A small oil tank hangs beneath a steel flange on a grapple saw. Two of these parts join them and keep them apart.

- Tank: 3 mm wall, not to be pierced. Its flat side faces the flange at a distance of 16 mm.
- Flange: 8 mm thick, with 11 mm holes 22 and 82 mm from the tank tube's end. Screws come in from its far side, on locking washers 2.5 mm thick.
- Both holes lie 23 mm off the tank side's middle line; the side is 100 mm wide.
- The full tank weighs about 8 kg. Its centre is 98 mm from the point midway between the holes. With crane jerks counted twice, one screw pulls with about 350 N.
- Constant shaking from the saw; rain and oil.
- The tank must come off for repair.

Make 300 a year.

The gap sets the length: 16 mm, so the flange clamps down on solid steel and not on air. I turn the boss from S355 bar, because it is welded to the tank.

It is 25 mm in diameter. That spreads the screw's pull round a 79 mm weld on the thin wall, and keeps the boss well inside the tank's flat side.

The thread is M10, tapped right through, which is simple to make before welding. An M10 × 25 passes 10.5 mm of flange and washers and enters 14.5 mm, nearly ten turns. It ends 1.5 mm before the tank's wall, so it can't press on it. A pull of 350 N is small for an M10; the size is for shaking and for rough hands at the depot.

Both end edges have a 0.5 mm chamfer. The thread is masked for paint.

The part in build123d (millimetres):

```python
"""Tank boss."""

import math
from typing import NamedTuple
from build123d import *

DOWN = (0, 0, -1)
M10 = (10, 1.5)
REAMING = 0.25  # what a reamer takes, on the diameter
GUARD_T = 8
GUARD_BACK = -360
TANK_SIZE = (120, 100, 300)
TANK_AT = (-276, -162, 285)  # the middle of the tube's near end
TANK_BOSS_D = 25


def flat(point):
    return Vector(point[0], point[1])


def rounding(before, corner, after):
    """The arc that rounds a corner: its start, middle and end, and how far it turns to the left."""
    at, radius = flat(corner), corner[2] if len(corner) > 2 else 0
    back, on = (flat(before) - at).normalized(), (flat(after) - at).normalized()
    turn = math.atan2(on.cross(back).Z, -back.dot(on))
    if not radius:
        return at, at, at, turn
    reach = radius * abs(math.tan(turn / 2))
    return at + back * reach, at + (back + on).normalized() * (radius / math.cos(turn / 2) - radius), at + on * reach, turn


def outline(corners):
    """A face inside corners (x, y) or (x, y, radius)."""
    arcs = [rounding(corners[k - 1], corner, corners[(k + 1) % len(corners)]) for k, corner in enumerate(corners)]
    with BuildSketch() as sketch:
        with BuildLine():
            for (_, _, last, _), (start, middle, end, _) in zip(arcs[-1:] + arcs, arcs):
                if (start - last).length > 1e-4:
                    Line(last, start)
                if (end - start).length > 1e-4:
                    ThreePointArc(start, middle, end)
        make_face()
    return sketch.sketch


def half_section(corners):
    """The half section of a turned piece, in the XZ plane."""
    plain, points = [Vector(d / 2, z) for d, z, *_ in corners], []
    for k, at in enumerate(plain):
        size = corners[k][2] if len(corners[k]) > 2 else 0
        ends = [at + (other - at).normalized() * size for other in (plain[k - 1], plain[(k + 1) % len(plain)])]
        points += ends if size else [at]
    return Plane.XZ * outline([(p.X, p.Y) for p in points])


class Bore(NamedTuple):
    """A hole from a point on a face. Its kind: blind, through, flat (a flat floor), reamed, sunk (countersunk) or lead (a lead-in of 30 degrees)."""
    at: tuple
    along: tuple
    d: float
    depth: float
    kind: str = "blind"
    pitch: float = 0


def tap_drill(d, pitch):
    step = 0.05 if d - pitch <= 13 else 0.25
    return round(round((d - pitch) / step) * step, 2)


def bores(holes):
    """What a list of holes takes out of a piece; a blind hole ends in the drill's point, and the drill goes on past a tap or reamer."""
    solids = []
    for hole in holes:
        mouth = Plane(hole.at, z_dir=hole.along)
        if hole.kind == "lead":
            solids.append(Solid.make_cone(hole.d / 2 + hole.depth * math.tan(math.radians(30)), 0, hole.depth + hole.d / 2 / math.tan(math.radians(30)), mouth))
            continue
        solids.append(Solid.make_cylinder(hole.d / 2, hole.depth - 0.5 * (hole.kind == "reamed"), mouth))
        if hole.kind == "reamed":
            solids.append(Solid.make_cylinder((hole.d - REAMING) / 2, hole.depth, mouth))
        elif hole.pitch and hole.kind == "blind":
            solids.append(Solid.make_cylinder(tap_drill(hole.d, hole.pitch) / 2, hole.depth + 3 * hole.pitch, mouth))
        elif hole.kind == "blind":
            solids.append(Solid.make_cone(hole.d / 2, 0, 0.3 * hole.d, mouth.offset(hole.depth)))
        if hole.kind == "sunk":
            solids.append(Solid.make_cone(hole.d * 1.03, 0, hole.d * 1.03, mouth))
    return solids


def through(points, thickness, thread=None, d=0):
    """Holes down through a flat piece, tapped or plain."""
    return [Bore((x, y, thickness), DOWN, thread[0] if thread else d, thickness, "through", thread[1] if thread else 0) for x, y in points]


TANK_X = TANK_AT[0] - TANK_SIZE[0] / 2
TANK_BOSS_L = TANK_X - GUARD_BACK - GUARD_T
TANK_BOSS_HOLES = through([(0, 0)], TANK_BOSS_L, M10)

with BuildPart() as boss:
    revolve(half_section([(0, 0), (TANK_BOSS_D, 0, 0.5), (TANK_BOSS_D, TANK_BOSS_L, 0.5), (0, TANK_BOSS_L)]), Axis.Z)
    add(bores(TANK_BOSS_HOLES), mode=Mode.SUBTRACT)

result = boss.part
```
